- Four small index plates show when a robot's elbow is exactly straight, two on each of the drums that turn against each other.
- Each drum is 65 mm in radius. Datum: a point on its surface, with the joint axis as the axial direction.
- The drum has two M3 threads, 5 mm deep, at ±12.3° round the axis from the datum.
- The nearest drum edge, at the seam, is 6.5 mm from the datum on one drum and 7.5 mm on the other. One plate must suit both.
- A fitter compares two plates across the seam by eye, and must read the angle to within 1° to find the right motor turn.
- No load. Coolant and wiping.
- 1,200 a year.

Reading by eye across a gap asks for a fine line that runs right to the plate's edge. The line is 0.3 mm wide and 0.3 mm deep. At the plate's outer radius of 67 mm, one line's width is 0.3/67 rad, or 0.26°, well inside the 1° allowed.

The plate is 11 mm high. Half of that is 5.5 mm, which leaves 1 mm to the closer drum edge. Its arc is 38 mm long at the drum's surface and takes both screws, through 3.4 mm holes. The line passes through a 2.5 mm hole in the middle.

2 mm sheet in 5052-H32 is laser-cut flat, then pressed to 65 mm so that it lies on the drum without rocking. The press tool is curved more tightly, to allow for spring-back; rolls would leave the ends of so short a piece straight. This alloy takes the bend without cracking, and anodising stands up to coolant and wiping.

CAD program (FreeCAD, mm):

```python
"""Elbow mark. The origin is on the joint axis, z runs along it, and the datum on the drum's surface is at (0, 65, 0)."""

import math
import FreeCAD as App
import Part
from FreeCAD import Vector

SHEET = 2
CLEARANCE = {3: 3.4, 4: 4.5, 5: 5.5, 6: 6.6, 8: 9, 10: 11, 12: 13.5}
ZERO_MARK, ZERO_PITCH, INDEX_LINE = (11, 38), 28, 0.3
FORE_R = 65


def polar(r, degrees):
    return r * math.cos(math.radians(degrees)), r * math.sin(math.radians(degrees))


def drill(d, degrees):
    """A radial drill through the sheet, from just outside it."""
    return Part.makeCylinder(d / 2, SHEET + 2, Vector(*polar(r + SHEET + 1, degrees), 0), -Vector(*polar(1, degrees), 0))


def mark_taps(side):
    """Two screws of a zero mark, on the side of a drum."""
    return [90 * side + k * math.degrees(ZERO_PITCH / 2 / FORE_R) for k in (1, -1)]


r = FORE_R
width = ZERO_MARK[0]
base, axis = Vector(0, 0, -width / 2), Vector(0, 0, 1)

sweep_angle = math.degrees(ZERO_MARK[1] / FORE_R)
sector = Part.makeCylinder(r + SHEET, width, base, axis, sweep_angle)
sector = sector.rotated(Vector(0, 0, 0), axis, 90 - sweep_angle / 2)
mark = sector.cut(Part.makeCylinder(r, width, base, axis))

for a in mark_taps(1):
    mark = mark.cut(drill(CLEARANCE[3], a))
mark = mark.cut(drill(2.5, 90))

line = Part.makeBox(INDEX_LINE, INDEX_LINE + 1, 2 * width, Vector(-INDEX_LINE / 2, r + SHEET - INDEX_LINE, -width))
mark = mark.cut(line)

result = mark
Part.show(result)
```
